This is the bottom of a heavy-lift drone's hub. Arms, legs and power bus are all built up on it. Positions are from the hub's centre, with the nose towards -y.

- Four arm blocks at 45 degrees to the axes: M4 screws at 91 and 125 mm along each arm, 17 mm to either side. These screws also locate the arm.
- Two leg blocks: M4 at x = ±108 and ±126, y = ±10.
- Eight motor plugs, 10 × 21 mm with their latches, are pushed up from below past the plate's edge, at a radius of 109 mm and 22.5 degrees to either side of each arm.
- M3 posts on the axes at 80 mm, at (±19, -148) and at (0, -171); M3 bus screws on the diagonals at 20 mm.
- Payload hangers, 8 mm thick, pass through on the diagonals at 68 mm and need 5 mm of swing. Above the plate each hangs from the lower bar of a wire-rope isolator, 30 mm long and square to the diagonal, which must not fall through. Payload screws end below at 53 mm.
- At full lift each arm pulls outward with 1,550 N.
- Live copper lies 1.5 mm above the middle, on an insulating floor; two tabs of it reach back to y = 69.
- Propellers sweep outside a radius of 240 mm.
- 50 a year, dry outdoor use.

The plate mostly works in tension, next to live copper, so I take 4 mm phenolic laminate: it insulates, weighs little and routs cleanly without tooling.

The outline follows the loads. A 180 mm square carries the middle, 54 mm lobes reach out under the arms to a radius of 134 mm, 60 mm wings do the same under the legs, and a nose tapers forward to the camera post. Across a pair of arm screws, 1,550 N over (54 - 2 × 4.2) × 4 mm² is 8.5 MPa.

Arm holes are 4.2 mm, close enough to locate; leg holes are 4.5 mm. On each diagonal one slot, 18 mm wide, gives the hanger its 5 mm of swing and runs inward to clear the payload's screw. Outline corners have a 4 mm radius for the cutter. Four 22 mm ways lie on the axes. No cable runs through them; the rear one lies under the live tabs, and the insulating floor that shuts it must stay whole.

CAD program (FreeCAD, mm):

```python
"""Lower plate."""

import math
import FreeCAD as App
import Part
from FreeCAD import Vector

M3_CLEAR, M4_CLEAR = 3.4, 4.5
M4_CLOSE = 4.2
CORNER_R = 4  # routed corners
PLATE = 4
HUB_R = 134
WAIST, LOBE_W, WING_W = 180, 54, 60  # lower plate: its square middle, the lobes under the arms, the wings under the legs
NOSE_W, NOSE_SIDE, NOSE_TIP, NOSE_FLAT = 56, 152, 179, 8
NOSE_POSTS = [(-19, -148), (19, -148)]
VENT_AT, VENT_D = 59, 22  # round openings on the hub's axes
RING_W = 16
RING_MID = HUB_R - RING_W / 2
HUB_POST_AT = 80
ARMS = {"front right": 225, "front left": 315, "rear left": 45, "rear right": 135}
ROOT_AT, ROOT_SPAN = 108, 34  # middle of an arm's root block, and the distance of its screws along the arm
ROOT_ACROSS = (34, 36)  # and across it, below and above
BLOCK_BOLTS = [(x, y) for x in (108, RING_MID) for y in (-10, 10)]
CAMERA_Y = -171
STACK_AT = 20
PAYLOAD_HOLES = 75
ISOLATOR_AT = 68
HANGER_WAY_D = 18


def polar(radius, angle, across=0):
    """The point at that radius and angle, moved sideways by across."""
    c, s = math.cos(math.radians(angle)), math.sin(math.radians(angle))
    return (radius * c - across * s, radius * s + across * c)


def four(x, y):
    return [(x, y), (-x, y), (-x, -y), (x, -y)]


def block(length, width):
    """A block as thick as the plate, centred on the hub."""
    return Part.makeBox(length, width, PLATE, Vector(-length / 2, -width / 2, 0))


def holes(points, diameter):
    return [Part.makeCylinder(diameter / 2, PLATE + 2, Vector(x, y, -1)) for x, y in points]


LOW_ROOT_SCREWS = [polar(ROOT_AT + end * ROOT_SPAN / 2, arm, side * ROOT_ACROSS[0] / 2) for end in (-1, 1) for arm in ARMS.values() for side in (-1, 1)]
LEG_BOLTS = [(side * x, side * y) for side in (1, -1) for x, y in BLOCK_BOLTS]
HUB_POSTS = [polar(HUB_POST_AT, angle) for angle in (0, 90, 180, 270)]
STACK_POSTS = [polar(STACK_AT, arm) for arm in ARMS.values()]
PAYLOAD_NUTS = four(PAYLOAD_HOLES / 2, PAYLOAD_HOLES / 2)

# outline
lobes = [block(2 * HUB_R, LOBE_W).rotated(Vector(0, 0, 0), Vector(0, 0, 1), angle) for angle in (45, -45)]
nose_points = [(-NOSE_W / 2, 0), (-NOSE_W / 2, -NOSE_SIDE), (-NOSE_FLAT / 2, -NOSE_TIP), (NOSE_FLAT / 2, -NOSE_TIP), (NOSE_W / 2, -NOSE_SIDE), (NOSE_W / 2, 0)]
nose_wire = Part.makePolygon([Vector(x, y, 0) for x, y in nose_points + nose_points[:1]])
nose = Part.Face(nose_wire).extrude(Vector(0, 0, PLATE))
plate = block(WAIST, WAIST).multiFuse([block(2 * HUB_R, WING_W), *lobes, nose]).removeSplitter()
plate = plate.makeFillet(CORNER_R, [e for e in plate.Edges if e.BoundBox.ZLength > PLATE / 2])

# openings
cuts = holes([polar(VENT_AT, angle) for angle in (0, 90, 180, 270)], VENT_D)
nut_at = math.hypot(*PAYLOAD_NUTS[0])
r = HANGER_WAY_D / 2
# room for the hangers and the payload's screws; an isolator's bar lies across each, and can't fall through
slot_wire = Part.Wire([
    Part.LineSegment(Vector(nut_at, -r, -1), Vector(ISOLATOR_AT, -r, -1)).toShape(),
    Part.Arc(Vector(ISOLATOR_AT, -r, -1), Vector(ISOLATOR_AT + r, 0, -1), Vector(ISOLATOR_AT, r, -1)).toShape(),
    Part.LineSegment(Vector(ISOLATOR_AT, r, -1), Vector(nut_at, r, -1)).toShape(),
    Part.Arc(Vector(nut_at, r, -1), Vector(nut_at - r, 0, -1), Vector(nut_at, -r, -1)).toShape(),
])
slot = Part.Face(slot_wire).extrude(Vector(0, 0, PLATE + 2))
cuts += [slot.rotated(Vector(0, 0, 0), Vector(0, 0, 1), arm) for arm in ARMS.values()]

# screw holes
cuts += holes(LOW_ROOT_SCREWS, M4_CLOSE)
cuts += holes([*HUB_POSTS, *STACK_POSTS, *NOSE_POSTS, (0, CAMERA_Y)], M3_CLEAR)
cuts += holes(LEG_BOLTS, M4_CLEAR)

result = plate.cut(cuts)
Part.show(result)
```
